We need the front section of a servo case, 5,000 a year. It closes the gear chamber and holds three shaft ends. Datum: seam face z = 0, output axis x = y = 0.

- Outline x −10 to 30, y ±10; outer face at z = 15, where a bracket lies from x = 10 onward. A disc turns at z = 16.5.
- Shaft ends, all seated from z = 11.9: 6 × 13 × 3.5 bearing at x = 0 (345 N, open, 6 mm shaft passes out); bush, 4.5 mm seat, 1.8 long, at x = 10.6; 2.5 × 8 × 2.5 bearing at x = 19, slipping in.
- Gears: 17.3 mm across at x = 0 to z = 8.05; 15.9 at x = 10.6 to z = 0, or 0.2 with its end play; 14.1 at x = 10.6, z = 8.35 to 11.35; 12.6 at x = 19 to z = 1.7, then 10.2 to z = 5.8, then 3.8.
- Two 2 mm dowels, 3.5 proud, at (24.8, ±8).
- M2 case screws from behind at (−8, ±8), (28, ±8), ending at z = 13.5.
- M2 bracket screws, 3 mm deep, at (20, ±7), (27, 0).

Three shafts must line up with seats in another section, so position matters most. I mill the cover from 6061-T6 and cut chamber, dowel holes and all three seats in one clamping.

The chamber is stepped to follow the gears: 17.6 mm wide for the largest, which leaves 1.2 mm side walls, then a 14.8 mm pocket with a 9.6 mm slot. Solid metal stays round the bracket threads.

Only 3.1 mm lies between the seating plane and the outer face, but the output bearing is 3.5 mm wide. A 16 mm boss, 1 mm high, houses the rest and still clears the disc by 0.5 mm. Its 6.4 mm opening leaves 0.2 mm round the shaft, a narrow gap that shields the open bearing.

The output bearing's seat is 12.99 mm for a light press; the slipping one is 8.00. Each floor is relieved by 0.1 mm, so it touches the outer ring only. Case threads occupy the outer 7 mm, with clearance holes below.

The part in build123d (millimetres):

```python
"""Gear cover. Its seam face lies at z = 5 here, so every height is 5 mm more than in the brief."""

from collections import namedtuple
from build123d import *

CASE_LENGTH, CASE_WIDTH, CASE_DEPTH = 40, 20, 40
CASE_RADIUS, CASE_EDGE = 2, 0.3
AXIS_FROM_END = 10
CASE_MID = CASE_LENGTH / 2 - AXIS_FROM_END
FRONT = CASE_DEPTH / 2
FRONT_SEAM = FRONT - 15
CORNERS = [(CASE_MID + i * (CASE_LENGTH / 2 - CASE_RADIUS), j * (CASE_WIDTH / 2 - CASE_RADIUS)) for i in (-1, 1) for j in (-1, 1)]
WALL = 1.2
DOWEL, DOWEL_LENGTH, DOWEL_SUNK, DOWEL_PLAY = 2, 6, 2.5, 0.02  # two m6 dowels line up the gear cover's seats with those in the next section
DOWELS, DOWEL_HOLE_DEPTH = [(24.8, y) for _, y in CORNERS[:2]], DOWEL_LENGTH - DOWEL_SUNK + 0.5
REAM_STOCK, REAMER_RUN_OUT = 0.1, 0.5  # a blind seat is drilled deeper than it is reamed
LEAD_IN, SEAT_LEAD = 0.3, 0.2
BOSS_HEIGHT = 1
FRONT_BOSS, SHAFT_OPENING = 16, 6.4  # the boss closes the open bearing with a gap seal
CORNER_THREAD = 7
M16, M2, M3 = 1.6, 2, 3
CLEARANCE = {M16: 1.8, M2: 2.2, M3: 3.2}
BOLT_CIRCLE = 14  # the bracket's three M2 screws lie on this circle
AXIS_HEIGHT = 37
BASE_EYE_HEIGHT = 17
BASE_EYE_X = AXIS_HEIGHT - BASE_EYE_HEIGHT
BASE_SCREWS = [(BASE_EYE_X, -BOLT_CIRCLE / 2), (BASE_EYE_X + BOLT_CIRCLE / 2, 0), (BASE_EYE_X, BOLT_CIRCLE / 2)]
BASE_THREAD_DEPTH = 3.8
Gear = namedtuple("Gear", "module teeth shift thinning topping", defaults=[0])  # thinning gives the backlash; topping keeps a land on the tips
SECOND_PINION, THIRD_WHEEL = Gear(0.3, 10, 0.5, 0.01, 0.03), Gear(0.3, 46, -0.5, 0.02)
THIRD_PINION, OUTPUT_GEAR = Gear(0.4, 11, 0.4, 0.01), Gear(0.4, 42, -0.4, 0.01)


def centres(a, b):
    return a.module * (a.teeth + b.teeth) / 2


CENTRE_X = centres(THIRD_PINION, OUTPUT_GEAR)
POST_X = CENTRE_X + centres(SECOND_PINION, THIRD_WHEEL)
COVER_BEARING = (6, 13, 3.5)  # open 686 (618/6), narrower than the shielded one: 440 N static, 345 N at stall
DECK_BEARING = (4, 12, 4)
PINION_BEARING = (2.5, 8, 2.5)  # MR82X: 180 N static, 135 N at stall
POST_BEARING = (2.5, 6, 1.8)
IDLER_BEARING = (5, 8, 2.5)
SEAT_PRESS = 0.01
COVER_SEAT, DECK_SEAT, POST_SEAT, IDLER_SEAT = (size[1] - SEAT_PRESS for size in (COVER_BEARING, DECK_BEARING, POST_BEARING, IDLER_BEARING))
PINION_SEAT = PINION_BEARING[1]  # H7: this bearing goes on with its gear, and the cover slides over it
COVER_RELIEF, PINION_RELIEF, RING_RELIEF = 10, 6, 0.1  # a seat's floor bears on the outer ring only
CHAMBER_TOP = 13.6
CEILING = 16.9
BUSH_SEAT = 4.5
BUSH_SHANK = 1.8
BUSH_SEAT_DEPTH = BUSH_SHANK + 0.1
WHEEL_POCKET, BELL_POCKET, PINION_SLOT = 14.8, 15, 9.6
ON_BASE = (Align.CENTER, Align.CENTER, Align.MIN)


def level(z):
    return Plane.XY.offset(z)


def underside(z):
    return Plane((0, 0, z), x_dir=(1, 0, 0), z_dir=(0, 0, -1))


def rim(part, z, diameter, x=0, y=0):
    """The circular edges of that diameter at that height."""
    return part.edges().filter_by(GeomType.CIRCLE).filter_by(lambda e: abs(2 * e.radius - diameter) < 1e-4 and (e.arc_center - Vector(x, y, z)).length < 1e-4)


def face_at(part, z):
    """The largest level face at that height."""
    return part.faces().filter_by(Plane.XY).filter_by(lambda f: abs(f.center().Z - z) < 1e-4).sort_by(SortBy.AREA)[-1]


def case_outline():
    with BuildSketch() as sketch:
        with Locations((CASE_MID, 0)):
            RectangleRounded(CASE_LENGTH, CASE_WIDTH, CASE_RADIUS)
    return sketch.sketch


def gear_chamber_outline():
    """Room for the output gear, the first wheel and the second."""
    with BuildSketch() as sketch:
        with Locations((CENTRE_X / 2, 0)):
            SlotCenterToCenter(CENTRE_X, CASE_WIDTH - 2 * WALL)
        with Locations((POST_X, 0)):
            Circle(BELL_POCKET / 2)
    return sketch.sketch


def ceiling_pocket_outline():
    """Room for the third wheel and the second pinion."""
    with BuildSketch() as sketch:
        with Locations((CENTRE_X / 2, 0)):
            SlotCenterToCenter(CENTRE_X, WHEEL_POCKET)
        with Locations(((CENTRE_X + POST_X) / 2, 0)):
            SlotCenterToCenter(POST_X - CENTRE_X, PINION_SLOT)
    return sketch.sketch


def pilot_drill(seat):
    return round(seat - REAM_STOCK, 1)


def reamed_seat(diameter, depth):
    """A blind seat below z = 0, with its lead-in and the drilled run-out."""
    below = (Align.CENTER, Align.CENTER, Align.MAX)
    with BuildPart() as seat:
        Cylinder(diameter / 2, depth, align=below)
        Cylinder(pilot_drill(diameter) / 2, depth + REAMER_RUN_OUT, align=below)
        Cone(diameter / 2 - SEAT_LEAD, diameter / 2 + SEAT_LEAD, 2 * SEAT_LEAD, align=below)
    return seat.part


top = FRONT + BOSS_HEIGHT
with BuildPart() as cover:
    extrude(level(FRONT_SEAM) * case_outline(), FRONT - FRONT_SEAM)
    chamfer(face_at(cover, FRONT).edges(), CASE_EDGE)
    with Locations((0, 0, FRONT)):
        Cylinder(FRONT_BOSS / 2, BOSS_HEIGHT, align=ON_BASE)
    chamfer(rim(cover, top, FRONT_BOSS), CASE_EDGE)
    # Gear chamber
    extrude(level(FRONT_SEAM) * gear_chamber_outline(), CHAMBER_TOP - FRONT_SEAM, mode=Mode.SUBTRACT)
    extrude(level(CHAMBER_TOP) * ceiling_pocket_outline(), CEILING - CHAMBER_TOP, mode=Mode.SUBTRACT)
    # Seats of the two bearings, the bush and the dowels
    for x, seat, relief, width in ((0, COVER_SEAT, COVER_RELIEF, COVER_BEARING[2]), (POST_X, PINION_SEAT, PINION_RELIEF, PINION_BEARING[2])):
        with Locations((x, 0, CEILING)):
            Cylinder(seat / 2, width, align=ON_BASE, mode=Mode.SUBTRACT)
            Cylinder(relief / 2, width + RING_RELIEF, align=ON_BASE, mode=Mode.SUBTRACT)
        chamfer(rim(cover, CEILING, seat, x), LEAD_IN)
    Hole(SHAFT_OPENING / 2)
    with Locations(underside(CEILING)), Locations((CENTRE_X, 0)):
        add(reamed_seat(BUSH_SEAT, BUSH_SEAT_DEPTH), mode=Mode.SUBTRACT)
    with Locations(underside(FRONT_SEAM)), Locations(*DOWELS):
        add(reamed_seat(DOWEL + DOWEL_PLAY, DOWEL_HOLE_DEPTH), mode=Mode.SUBTRACT)
    # Threads of the case screws and the base bracket
    with Locations(level(FRONT)), Locations(*CORNERS):
        CounterSinkHole(M2 / 2, CLEARANCE[M2] / 2, CORNER_THREAD, 90)
    with Locations(level(FRONT - CORNER_THREAD)), Locations(*CORNERS):
        Cylinder(CLEARANCE[M2] / 2, FRONT - FRONT_SEAM, align=(Align.CENTER, Align.CENTER, Align.MAX), mode=Mode.SUBTRACT)
    with Locations(level(FRONT)), Locations(*BASE_SCREWS):
        CounterSinkHole(M2 / 2, CLEARANCE[M2] / 2, BASE_THREAD_DEPTH, 90)

result = cover.part
```
